We need the plate that closes the motor end of a linear axis and carries its servo. The datum is the ball screw's axis, at the face toward the motor.

The motor has a 130 mm square flange, a 110 mm spigot up to 6 high and four M8 screws on a 145 circle, at 45°. It should come off with its 55 mm coupling half on the shaft. The coupling accepts 0.1 mm of offset, but the body's holes are not that true to the screw.

The body behind has M8 threads at ±42 and ±84, 59 below the axis, and two 6 mm dowels standing 7 proud at ±84, 44 below. A dust cover's frame, tapped M3, lies against the back at (±70, 51), (±116, 13) and (±116, -22). The table is 80 below the axis, and tooling passes 66 above it. Make 400 a year.

The plate is milled from 20 mm 6061-T6 and anodised. It is 250 mm wide and ends 0.5 mm short of the table, so that the body alone bears on it.

The dowels must not fix its place, because the screw does. Their holes are 6.8 mm, which gives 0.4 mm each way: the plate hangs on them, is centred on the screw and is then tightened.

A pilot 110 mm wide and 8 deep takes the spigot. Behind it a 65 mm hole lets the 55 mm coupling half through with 5 mm all round.

Two of the M8 body screws lie under the motor's flange, so all four heads are sunk 9 mm. That leaves only about 1 mm between those two counterbores and the lower motor threads. The threads run on for 11 mm below them. The M3 heads are sunk too and stay clear of the flange, so the dust cover can be released with the motor in place.

The part in FreeCAD (millimetres):

```python
"""Motor plate."""

import math
import FreeCAD as App
import Part
from FreeCAD import Vector

CLEARANCE = {3: 3.4, 4: 4.5, 5: 5.5, 6: 6.6, 8: 9}
COUNTERBORE = {3: (6, 6.5), 6: (11, 7), 8: (14, 9)}  # diameter, depth
DOWEL_HOLE = 9
EDGE = 1  # chamfer on the plates' edges
MODULE_W, MODULE_H = 250, 140
AXIS_Z = 80  # the screw above the table
PLATE_T, PLATE_CORNER = 20, 2
PLATE_RELIEF = 0.5  # the plate ends short of the table, so that the body alone bears on it
PILOT_D, PILOT_DEPTH, MOTOR_PCD, SHAFT_WAY_D = 110, 8, 145, 65  # flange of a 130 mm servo motor
SETTING_HOLE = 6.8  # the motor plate hangs on its dowels with room to be centred on the screw
SLOT_PITCH = 42
PORT_Z = 21
PORT_X = [k * SLOT_PITCH for k in (-2, -1, 1, 2)]
RAIL_X = 2 * SLOT_PITCH
END_DOWEL_Z = 36
TOP_SCREWS = [(x, 131) for x in (-70, 0, 70)]
SIDE_SCREWS = [(x, z) for x in (-116, 116) for z in (58, 93)]
END_PLATE_SCREWS = TOP_SCREWS + SIDE_SCREWS
MOTOR_PLATE_SCREWS = [(x, z) for x, z in END_PLATE_SCREWS if x]  # all clear of the motor's flange
MOTOR_HOLES = [(MOTOR_PCD / 2 * math.cos(math.radians(a)), MOTOR_PCD / 2 * math.sin(math.radians(a))) for a in (45, 135, 225, 315)]
DOWN = Vector(0, 0, -1)


def counterbored(d, depth, x, y):
    bore_d, sink = COUNTERBORE[d]
    hole = Part.makeCylinder(CLEARANCE[d] / 2, depth, Vector(x, y, 0), DOWN)
    return hole.fuse(Part.makeCylinder(bore_d / 2, sink, Vector(x, y, 0), DOWN))


def cut_corners(x0, y0, x1, y1, c):
    return [(x0 + c, y0), (x1 - c, y0), (x1, y0 + c), (x1, y1 - c), (x1 - c, y1), (x0 + c, y1), (x0, y1 - c), (x0, y0 + c)]


PLATE_OUTLINE = cut_corners(-MODULE_W / 2, PLATE_RELIEF - AXIS_Z, MODULE_W / 2, MODULE_H - AXIS_Z, PLATE_CORNER)
PLATE_DOWELS = [(x, END_DOWEL_Z - AXIS_Z, -PLATE_T) for x in (-RAIL_X, RAIL_X)]


def module_plate(frame_screws):
    points = [Vector(x, y, -PLATE_T) for x, y in PLATE_OUTLINE]
    outline = Part.makePolygon(points + points[:1])
    plate = Part.Face(outline).extrude(Vector(0, 0, PLATE_T))
    rims = [e for e in plate.Edges if abs(e.Vertexes[0].Z - e.Vertexes[1].Z) < 1e-6]
    plate = plate.makeChamfer(EDGE, rims)
    holes = [counterbored(8, PLATE_T, x, PORT_Z - AXIS_Z) for x in PORT_X]
    holes += [counterbored(3, PLATE_T, x, z - AXIS_Z) for x, z in frame_screws]
    return plate.cut(holes)


plate = module_plate(MOTOR_PLATE_SCREWS)
plate = plate.cut(Part.makeCylinder(PILOT_D / 2, PILOT_DEPTH, Vector(0, 0, 0), DOWN))
plate = plate.cut(Part.makeCone(PILOT_D / 2, PILOT_D / 2 + EDGE, EDGE, Vector(0, 0, -EDGE)))
plate = plate.cut(Part.makeCylinder(SHAFT_WAY_D / 2, PLATE_T, Vector(0, 0, -PILOT_DEPTH), DOWN))
plate = plate.cut(Part.makeCone(SHAFT_WAY_D / 2 + 2 * EDGE, SHAFT_WAY_D / 2, 2 * EDGE, Vector(0, 0, -PILOT_DEPTH), DOWN))
holes = [Part.makeCylinder(8 / 2, PLATE_T, Vector(x, y, 0), DOWN) for x, y in MOTOR_HOLES]
holes += [Part.makeCylinder(SETTING_HOLE / 2, DOWEL_HOLE, Vector(*p)) for p in PLATE_DOWELS]
plate = plate.cut(holes)

result = plate.removeSplitter()
Part.show(result)
```
